Our robot's breaker hangs on a quick hitch. At each side of the hitch we need one piece that does two jobs: it seats the 60 mm pin on which the hitch swings, and it is the stub that drops into the tool's hook.

Positions, outward from the hitch's middle:
- thrust face of the forearm's bush: 108.5 mm, with 0.5 mm of end play wanted;
- hitch plate, 25 mm thick: 112 to 137;
- tool hook, 40 mm thick: 139 to 179, with a seat 90.2 mm wide.

The tool's rated tilting moment is 19 kN m, and hook and fork share it over 318 mm. A slit sleeve is wedged into the outer end of the bore to lock the pin. Slag dust gets everywhere. Build rate: 60 pieces a year.

Two diameters follow from the two jobs. The inner part is 110 mm across and 29 mm long. It passes through the hitch plate, stands 3 mm proud inside and 1 mm outside, and its end face at 109 mm runs against the forearm's bush. The outer part is a 90 mm journal, 43 mm long, so it fills the hook's thickness and stands 2 mm out.

The shoulder between them lies 1 mm short of the hook and centres the tool sideways. With 0.2 mm of play in its seat the journal drops in once both are wiped clean.

The moment puts 19 / 0.318 = 60 kN on the pair. That is 30 kN on 90 x 40 mm, or 8 MPa. The journal's wall is 15 mm, which backs the wedged sleeve.

Steps of 3 mm and 1 mm beside the hitch plate are too low for sound fillet welds, and outside the hook leaves only 2 mm for a bead. So the welds lie in the plate's thickness: I ask the hitch plate's designer for a 5 mm bevel at both faces of this hole, which leaves 15 mm of its wall to hold the trunnion square for welding. The outer weld must stay below the shoulder.

I turn it from S355 hollow bar, with 3 mm left on the diameters of journal and bore and 2 mm on the inner end face. The model doesn't have these allowances yet; it still shows the finished sizes. The 60 mm bore and the 90 mm journals are finished in line in one set-up after welding, so both sides share one axis and drop into their hooks together. In that set-up the inner end faces are also cut back to 109 mm, square to the bore, which leaves the bush its 0.5 mm of end play.

CAD program (build123d, mm):

```python
"""Trunnion. Z points outward from the inner end face, which lies 109 mm from the hitch's middle."""

import math
from collections import namedtuple
from itertools import pairwise
from build123d import *

Lobe = namedtuple("Lobe", "x y r")
Pivot = namedtuple("Pivot", "d boss seat length cap bolt")
SMALL = Pivot(60, 110, 75, 50, 80, 12)
TOOL_HALF = 181
TRUNNION = SMALL._replace(length=72)
EAR_IN = 139
TRUNNION_D = 90
TRUNNION_L = TOOL_HALF - EAR_IN + 1


def contour(points, closed):
    """Lines and arcs through the points. A closed contour runs anticlockwise."""
    count, centres = len(points), [Vector(p[0], p[1]) for p in points]
    radii = [p.r if isinstance(p, Lobe) else 0 for p in points]
    lines = []
    for i in range(count if closed else count - 1):
        j = (i + 1) % count
        reach = centres[j] - centres[i]
        way = reach.normalized().rotate(Axis.Z, -math.degrees(math.asin((radii[j] - radii[i]) / reach.length)))
        out = way.rotate(Axis.Z, -90)
        lines.append([centres[i] + out * radii[i], centres[j] + out * radii[j], way])
    arcs = {}
    for i in range(count) if closed else range(1, count - 1):
        before, after = lines[i - 1], lines[i]
        if len(points[i]) == 3 and not radii[i]:
            back = points[i][2] * math.tan(math.radians(before[2].get_angle(after[2])) / 2)
            before[1], after[0] = before[1] - before[2] * back, after[0] + after[2] * back
        if len(points[i]) == 3:
            arcs[i] = Edge.make_tangent_arc(before[1], before[2], after[0])
    return Wire([e for i, (a, b, _) in enumerate(lines) for e in (arcs.get(i), Edge.make_line(a, b)) if e])


def outline(*points):
    area = sum(a[0] * b[1] - a[1] * b[0] for a, b in pairwise([*points, points[0]]))
    return Face(contour(points if area > 0 else points[::-1], True))


def turn(*points, plane=Plane.XY, mode=Mode.ADD):
    """Revolves an outline of (radius, height) about the plane's Z."""
    revolve(plane * (Plane.XZ * outline(*points)), Axis(plane.origin, plane.z_dir), mode=mode)


def trunnion_profile():
    """Radius and height, from the journal's end to the face toward the forearm."""
    a, b, top, step = TRUNNION_D / 2, TRUNNION.boss / 2, TRUNNION.length, TRUNNION.length - TRUNNION_L
    return [(a - 1, top), (a, top - 1), (a, step), (b, step), (b, 1), (b - 1, 0)]


r, top = TRUNNION.d / 2, TRUNNION.length
with BuildPart() as part:
    turn(*trunnion_profile(), (r + 1, 0), (r, 1), (r, top - 1), (r + 1, top))

result = part.part
```
